- A finger-operated lever that clamps a removable sample frame on a microscope's tray: flat it holds, upright it frees the frame.
- It turns on a 4 mm pin in the slot of a round post, 12 mm across. The slot is 4.45 mm wide and also takes a disc spring, 0.45 mm thick when pressed, which pushes on the lever's side with 210 N.
- Measured from the pin's axis: the frame's top is 5 mm below and the slot's floor 5.5 mm below.
- In the frame's top, 9.3 mm out from the pin, sits a 4 mm rubber pad that stands 0.3 mm proud.
- With the lever upright, the frame must lift off over the post through a 12.3 mm hole.
- A second lever faces this one, its pin 60 mm away.
- Warm, damp air; wiped with disinfectant. 240 a year.

Upright, the lever has to vanish inside the post. At its side faces the 12 mm post is 5.6 mm deep each way from the pin, so I keep the lever within 5 mm on one side and 4.2 mm on the other.

The 5 mm side is the clamping face. Laid flat it meets the frame's top and squeezes the pad by 0.3 mm; the flat runs to 11.3 mm from the pin, just over the pad's far edge. Its rounded corner swings at 5.43 mm and clears the slot's floor. The square heel, 5.5 mm from the pin, then lands on that floor and stops the lever upright.

From 12 mm out, the underside rises to the tip at 26 mm, where a fingertip gets 5 mm of room.

The spring's friction holds it: 210 N x 0.15 x 2 x 3 mm = 0.19 N m, or 7 N at the tip.

It is 4 mm thick, milled from stainless 303 and passivated against the damp.

The part in build123d (millimetres):

```python
"""Cam lever, drawn as it lies flat on the frame: z runs along the pin's axis, y points up from the frame and x toward the tip."""

from build123d import *

UP = (0, 0, 1)
HIGH = (Align.CENTER, Align.CENTER, Align.MAX)


def bore(points, d, depth, way=UP, lead_in=0):
    """Holes from points on a face that looks along way."""
    with Locations(*[Plane(p, z_dir=way).location for p in points]):
        Cylinder(d / 2, depth, align=HIGH, mode=Mode.SUBTRACT)
        if lead_in:
            Cone(d / 2, d / 2 + lead_in, lead_in, align=HIGH, mode=Mode.SUBTRACT)


def outline(*corners):
    """A sketch through corners (x, y) or (x, y, radius)."""
    with BuildSketch() as shape:
        Polygon(*[c[:2] for c in corners], align=None)
        for x, y, r in (c for c in corners if len(c) == 3):
            fillet(shape.vertices().sort_by_distance((x, y, 0))[0], r)
    return shape.sketch if shape.face().normal_at().Z > 0 else Sketch([-shape.face()])


FRAME_FLANGE = 3
PIVOT_H, LEVER_T, LEVER_HEEL, LEVER_BACK = 8, 4, 5.5, 4.2
LEVER_PIN = 4

cam = FRAME_FLANGE - PIVOT_H
with BuildPart() as lever:
    extrude(outline((-LEVER_HEEL, LEVER_BACK), (-LEVER_HEEL, 0), (-4, cam, 4), (12, cam, 4), (26, 0, 1.5), (26, LEVER_BACK, 1.5)), amount=LEVER_T)
    bore([(0, 0, LEVER_T)], LEVER_PIN + 0.1, LEVER_T)

result = lever.part
```
